- Under a robot's turret hangs a cable drum, a steel tube of 160 outside diameter and 2 wall. This part joins the drum's upper end to the turret and turns with it.
- Datum: the turret's axis. Three M5 threaded spacers hang from the turret at radius 126, at 72°, 180° and 288°. Their ends lie in one plane, 3 mm above the tube's upper end.
- A reducer nose of 134 diameter, which turns with the turret, passes down through the middle.
- Cables up to 11 thick lie against the drum's outside and rise past this part between 220° and 270°.
- Load: the drum weighs under 1 kg, and the cables rest on the base below.
- Dry and enclosed. Yearly need: 300.

Three millimetres separate the tube from the spacers, so this is a flat 3 mm plate. S235 welds to the tube and is laser cut in one pass. The pair is zinc plated after welding.

The ring has the tube's own 160 diameter. Anything wider would push the rising cables off the drum. Only three ears, each 20 wide, reach out to the spacers, and all of them lie outside the sector where the cables come up. Each has a 5.5 hole for an M5 screw from below.

The bore is 142. That leaves 4 mm all round the reducer nose and a ring 9 mm wide, enough to weld the thin tube under its outer edge. With so little weight to carry, the plate needs no ribs or folds. Tumbling takes the burr off the cut edges, which lie close to the cables.

CAD program (FreeCAD, mm):

```python
"""Drum flange."""

import math
import FreeCAD as App
import Part
from FreeCAD import Vector

CLEAR = {3: 3.4, 4: 4.5, 5: 5.5, 6: 6.6, 8: 9, 10: 11, 12: 13.5, 16: 18}


def polar(r, angle):
    return Vector(r * math.cos(math.radians(angle)), r * math.sin(math.radians(angle)), 0)


def slot(a, b, width, height):
    """A bar from a to b, square at a and rounded about b."""
    along = (b - a).normalize()
    side = Vector(-along.y, along.x, 0) * (width / 2)
    tip = b + along * (width / 2)
    outline = Part.Wire([
        Part.makeLine(a - side, b - side),
        Part.Arc(b - side, tip, b + side).toShape(),
        Part.makeLine(b + side, a + side),
        Part.makeLine(a + side, a - side),
    ])
    return Part.Face(outline).extrude(Vector(0, 0, height))


DRUM_EARS = [polar(126, angle) for angle in (72, 180, 288)]
DRUM_D = 160
DRUM_FLANGE_T = 3

flange = Part.makeCylinder(DRUM_D / 2, DRUM_FLANGE_T)
flange = flange.multiFuse([slot(Vector(0, 0, 0), ear, 20, DRUM_FLANGE_T) for ear in DRUM_EARS]).removeSplitter()
flange = flange.cut(Part.makeCylinder((DRUM_D - 18) / 2, DRUM_FLANGE_T))
for ear in DRUM_EARS:
    flange = flange.cut(Part.makeCylinder(CLEAR[5] / 2, DRUM_FLANGE_T, ear))

result = flange
Part.show(result)
```
